A long-range drone needs a 10-inch (254 mm) propeller that turns anticlockwise, seen from above.

- It must give 38 N of thrust for no more than 0.6 N m, at about 14,000 rpm, and still pull at 25 m/s.
- It sits on a flat, serrated seat, 9 mm inside and 15 mm outside.
- A 5 mm shaft passes through. Its M5 thread starts 6 mm above the seat, and it ends 17 mm above the seat.
- A flanged nut, 7 mm high, presses the hub down with about 1,500 N and must engage fully.
- Pilots break propellers often, so it must be cheap to replace.
- 6,000 a year go on new craft, and more are sold as spares.

Cheap, repeatable blades mean injection moulding, and the loads ask for glass-filled nylon. Three blades share the thrust. At 14,000 rpm a blade of about 5 g, centred some 55 mm out, pulls with 0.005 x 0.055 x 1,466² = 590 N. Over roughly 40 mm² at the root that is 15 MPa, before bending.

The pitch is an even 127 mm, which gives 0.127 x 233 = 30 m/s at full speed. Inside a radius of 41 mm the angle is held to at most 26 degrees. The blade is widest at radius 45 and thins from 3.8 mm at the root to 1.1 mm at the tip, so the mass stays near the hub.

The hub is 8 mm high: above the thread's start, and low enough for the whole nut. Six blind pockets from below thin the hub, so that it cools evenly. The bore is 5.1 mm. Thrust and torque are to be tested.

The model, in build123d:

```python
"""Anticlockwise propeller."""

import functools
import math
from build123d import *

PROP_D, BLADES, PROP_HUB_D, PROP_HUB_H, PROP_BORE, PROP_DRAFT = 254, 3, 15, 8, 5.1, 1  # bore for a 5 mm motor shaft
POCKETS, POCKET_D, POCKET_PCD, POCKET_DEPTH = 6, 2, 10, 5.5
PROP_PITCH, ROOT_ANGLE, ROOT_R = 5 * 25.4, 26, 10  # 10 x 5, one even pitch
CAMBER, TRAILING_T = 0.04, 0.7
BLADE = [(4, 5.5, -5.5, 4, 3.8), (11, 7.3, -6.8, 4.5, 3.8), (20, 9.8, -8.3, 5.4, 3.4), (32, 12.5, -9.8, 6.2, 3), (45, 13.7, -10.3, 6.5, 2.8),
         (60, 13.6, -9, 6.4, 2.5), (80, 12, -6.6, 5.9, 2), (100, 9.3, -4.7, 5.3, 1.6), (115, 6.7, -4, 4.7, 1.3), (PROP_D / 2, 4, -3.7, 4.2, 1.1)]
DRAFT = 1
UP = (Align.CENTER, Align.CENTER, Align.MIN)


def lean(height, draft=DRAFT):
    """How far a drafted wall falls back over a height."""
    return height * math.tan(math.radians(draft))


def camber_point(row, x):
    """The point of a section's mean line at x, from 0 at the leading edge to 1 at the trailing edge."""
    radius, lead, trail, height, _ = row
    slope = min(PROP_PITCH / (2 * math.pi * radius), math.tan(math.radians(ROOT_ANGLE)) * min(1, radius / ROOT_R))
    return Vector(radius, lead + (trail - lead) * x, height + (lead - trail) * (slope * (0.5 - x) + 4 * CAMBER * x * (1 - x)))


def aerofoil(row):
    points = []
    for k in range(-8, 9):
        x = (k / 8) ** 2
        half = (2.6 * (row[4] - 0.58 * TRAILING_T) * (1 - x) + TRAILING_T) * (k / 8) / 2
        points.append(camber_point(row, x) + Vector(0, 0, half))
    return Wire([Edge.make_spline(points, parameters=list(range(17))), Edge.make_line(points[-1], points[0])])


@functools.cache
def blade():
    return Solid.make_loft([aerofoil(row) for row in BLADE])


hand = 1

with BuildPart() as prop:
    Cone(PROP_HUB_D / 2, PROP_HUB_D / 2 - lean(PROP_HUB_H, PROP_DRAFT), PROP_HUB_H, align=UP)
    with PolarLocations(0, BLADES):
        add(blade())
    with PolarLocations(POCKET_PCD / 2, POCKETS):
        Cone(POCKET_D / 2, POCKET_D / 2 - lean(POCKET_DEPTH, PROP_DRAFT), POCKET_DEPTH, align=UP, mode=Mode.SUBTRACT)
    Cylinder(PROP_BORE / 2, PROP_HUB_H, align=UP, mode=Mode.SUBTRACT)
    if hand < 0:
        mirror(about=Plane.XZ, mode=Mode.REPLACE)

result = prop.part
```
